The hollow head of a waiter robot sits on a post that rises from the shoulder bar. The post must hold the head straight and let its cable through. 100 are made a year.

Heights are from the top of the shoulder bar, a 25 mm square steel tube to which the post is welded.
- The head's saddle is 25.6 mm wide inside. It has a flat front plate, 5 mm thick, with 4.5 mm holes at heights 181.5 and 203.5 mm; the screws come from the front.
- The head's weight rests on the post's end, at 215.5 mm, over a cable bush with a 1.5 mm flange.
- The cable's plug measures 9.7 mm over its corners. It enters from a 14 mm hole in the bar, on the post's axis.
- Somebody may push the head sideways with 100 N, at height 247.5 mm.
- The head must not twist.

A round post would let the head twist, so I use square tube: its flat front sets the face straight. A 25 mm S235 section fits the saddle with 0.3 mm at each side and matches the bar it is welded to. It is sawn to 215.5 mm.

Strength doesn't settle the wall. The push gives 100 x 0.2475 = 24.8 N m at the foot, and with a modulus of about 1,560 mm³ that is only 16 MPa. The thread does settle it: the head's M4 screws end in the front wall, and 3 mm gives them four turns where 2 mm would give fewer than three.

The threads lie in the front wall only, so that short screws stay clear of the cable. The 19 mm bore leaves ample room for plug and bush. The tube is powder-coated with the welded frame, its threads masked.

CAD program (build123d, mm):

```python
"""Neck tube. Its flat front sets the head straight; the head's screws end in that wall, clear of the lead."""

from build123d import *

SHOULDER_Z = 1140
TUBE = 25
TUBE_WALL = 2
TUBE_CORNER = 1.5
NECK_TUBE_Z, NECK_TUBE_TOP, NECK_WALL, NECK_SCREWS = SHOULDER_Z + TUBE / 2, 1368, 3, (1334, 1356)


def rod(plane, d, start, end):
    return Solid.make_cylinder(d / 2, end - start, plane.offset(start))


def facing(origin, way):
    """A plane whose z points that way, with its x level."""
    way = Vector(way).normalized()
    return Plane(origin, x_dir=(1, 0, 0) if abs(way.Z) > 0.99 else Vector(0, 0, 1).cross(way).normalized(), z_dir=way)


def square_tube(length, wall=TUBE_WALL):
    with BuildPart() as tube:
        with BuildSketch():
            RectangleRounded(TUBE, TUBE, TUBE_CORNER * wall)
            RectangleRounded(TUBE - 2 * wall, TUBE - 2 * wall, (TUBE_CORNER - 1) * wall, mode=Mode.SUBTRACT)
        extrude(amount=length)
    return tube.part


with BuildPart() as tube:
    add(square_tube(NECK_TUBE_TOP - NECK_TUBE_Z, NECK_WALL))
    add([rod(facing((0, 0, z - NECK_TUBE_Z), (0, -1, 0)), 4, 0, TUBE) for z in NECK_SCREWS], mode=Mode.SUBTRACT)

result = tube.part
```
